- Keeps two track return rollers apart on one fixed pin.
- Pin: 19.95 mm in diameter.
- Rollers: their middles stand 138 mm apart. Each has a bearing hub 26 mm long, whose standing inner ring measures 20 mm inside and 28 mm outside at the end face.
- One M8 screw at the pin's end clamps rings and sleeve together with about 15 kN. Nothing here turns.
- The belt's guide horns pass above, down to 22 mm from the pin's axis.
- Wet mud and grit. 48 a year.

The distance between the hubs sets the length: 138 − 26 = 112 mm. The sleeve then only has to carry the clamp load and stay clear of the belt.

It is turned from 6061-T6 bar and anodised against the mud. The bore is 20.2 mm, so it slides over the pin with 0.25 mm of play even when dirty. The outside is 25 mm, smaller than the 28 mm rings, so it can't touch the turning parts of the rollers, and it leaves 9.5 mm to the horns.

All edges have a 0.5 mm chamfer, for easy fitting. This narrows the end faces to 21.2 by 24 mm, or 99 mm². The clamp load presses them with 15,000 / 99 = 150 MPa, well below the alloy's yield of about 240 MPa.

The part in FreeCAD (millimetres):

```python
"""Roller sleeve."""

import FreeCAD as App
import Part
from FreeCAD import Vector

LEAD_IN = 0.5
SPACER_D = 25
WHEEL_OFF = 69
ROLLER_HUB_L = 26


def sleeve(bore, d, length, edge=0.0):
    piece = Part.makeCylinder(d / 2, length)
    piece = piece.cut(Part.makeCylinder(bore / 2, length + 2, Vector(0, 0, -1)))
    if edge:
        rims = [e for e in piece.Edges if isinstance(e.Curve, Part.Circle)]
        piece = piece.makeChamfer(edge, rims)
    return piece


ROLLER_SLEEVE = (20.2, SPACER_D, 2 * WHEEL_OFF - ROLLER_HUB_L)

result = sleeve(*ROLLER_SLEEVE, LEAD_IN)
Part.show(result)
```
